Small omni wheels run sideways on barrel-shaped rollers. Each roller has a rubber tread, a metal bearing sleeve, and a hard body between them, which is the part wanted here.

Taking the roller's axis and mid-length as datum:
- The sleeve is 4 across and 19.4 long, centred; its ends must stay bare to take thrust. A knurled band round it, from 3 to 8 to one side of mid-length, is there to anchor the body.
- The finished roller is 13 across at the middle and 18.6 long. Its profile is an arc of radius 24, centred 17.5 beyond the axis.
- The tread needs at least 1.2 of rubber everywhere and must not come loose.
- Up to 20 N presses on one roller, and 42 N can push along it.
- Floors are dry, with dust.
- We use 48,000 a year.

At 48,000 a year the body can be moulded straight round the sleeve, with no press fit to loosen. The nylon fills the sleeve's knurl, and that keeps the body from sliding under the 42 N along the roller. I choose PA6: stiff enough to keep the barrel's shape, and it stands the heat when rubber is moulded over it. The core is smooth, so the tread holds by its bond: the rubber must be a TPE grade made to bond to PA6, as common grades don't stick to nylon.

The outside is an arc of radius 22.5 about the same centre as the tread, so the rubber is an even 1.5 mm measured toward that centre. The core is 10 across at the middle and 6 at its ends.

The ends settle the rubber's thickness. Beside the 4 mm sleeve, 1.0 mm of nylon remains there; with 2 mm of rubber it would be 0.44 mm, too thin to fill and hold. At 18.6 the core is as long as the roller, which leaves 0.4 of sleeve bare at each end for the thrust.

The model, in build123d:

```python
"""Roller core."""

import math
from build123d import *

WHEEL_D = 48
ROLLER_D = 13
ROLLER_L = 18.6
TYRE_T = 1.5
ROLLER_AT = (WHEEL_D - ROLLER_D) / 2
SLEEVE_D = 4


def barrel(under, edge=0):
    """A roller's solid body, that far under the wheel's rolling circle."""
    end = math.sqrt((WHEEL_D / 2 - under) ** 2 - (ROLLER_L / 2) ** 2) - ROLLER_AT
    with BuildPart() as body:
        with BuildSketch(Plane.XZ) as half:
            with BuildLine():
                ThreePointArc((end, -ROLLER_L / 2), (ROLLER_D / 2 - under, 0), (end, ROLLER_L / 2))
                Polyline((end, ROLLER_L / 2), (0, ROLLER_L / 2), (0, -ROLLER_L / 2), (end, -ROLLER_L / 2))
            make_face()
            if edge:
                fillet(half.vertices().group_by(Axis.X)[-1], edge)
        revolve(axis=Axis.Z)
    return body.part


outside = barrel(TYRE_T)
with BuildPart() as core:
    add(outside)
    Cylinder(SLEEVE_D / 2, ROLLER_L, mode=Mode.SUBTRACT)

result = core.part
```
